- One pole of the charging contact on the back of a robot that docks itself several times a day.
- Datum: the strip's centre on the door's flat plastic pad, which is 116 × 52 mm with a 3 mm wall.
- A second pole lies parallel, 22 mm away centre to centre. The two must never be bridged by a contact tip 4 mm wide.
- Two brass sleeves, 70 mm apart on the long axis, pass through the pad for M3 screws. One of them carries the current to a ring terminal.
- The dock's sprung tip may land 30 mm to either side and 4 mm above or below centre, then rub a little.
- 5 A at up to 29.4 V.
- Mop water and fingers.
- Two a robot, 4,000 a year.

The landing error sets the face. A 4 mm tip that is 4 mm off centre reaches 6 mm, so I make the strip 14 mm wide. The next pole is then 22 − 14 = 8 mm away edge to edge, twice the tip. A length of 100 mm covers the 30 mm sideways error with full width to spare, and still fits the pad. The ends are round, so no corner catches a cloth or the tip. But the face stands 3 mm proud of the pad, where a square edge would snag a cloth or scratch a finger, so I chamfer it by 0.5 mm all round, before plating. That leaves 7 − 0.5 = 6.5 mm of flat face on each side of centre, and the tip needs 6 mm.

Screw heads must not stand in the tip's way. M3 countersunk heads sink about 1.7 mm, so 3 mm of thickness takes them flush and leaves metal under the cone.

Brass conducts well, and the flat shape can be laser-cut. 5 A through 14 × 3 = 42 mm² is next to nothing. Nickel plating keeps the face from tarnishing under mop water. The countersinks are cut in a jig before plating, so that they are covered too.

The model, in OpenSCAD:

```openscad
// Charging strip.

$fn = 96;

STRIP = [100, 14, 3];
STRIP_SCREWS = 70;
SCREW = 3;
CLEAR = 3.4;
SINK = 2.24;  // an ISO 10642 head, in thread diameters
CHAMFER = 0.5;
eps = 0.01;

module strip_end() {
    r = STRIP[1] / 2;
    cylinder(r = r, h = STRIP[2] - CHAMFER);
    translate([0, 0, STRIP[2] - CHAMFER])
        cylinder(r1 = r, r2 = r - CHAMFER, h = CHAMFER);
}

// 90 degree countersink, with its face at z = 0
module countersunk_hole(depth) {
    head = SINK * SCREW / 2;
    translate([0, 0, -depth - eps])
        cylinder(d = CLEAR, h = depth + 2 * eps);
    translate([0, 0, -head])
        cylinder(r1 = 0, r2 = head + eps, h = head + eps);
}

difference() {
    hull()  // the face's edge is chamfered, for cloths and fingers
        for (side = [-1, 1])
            translate([side * (STRIP[0] - STRIP[1]) / 2, 0, 0])
                strip_end();

    for (side = [-1, 1])  // ISO 10642 M3
        translate([side * STRIP_SCREWS / 2, 0, STRIP[2]])
            countersunk_hole(STRIP[2]);
}
```
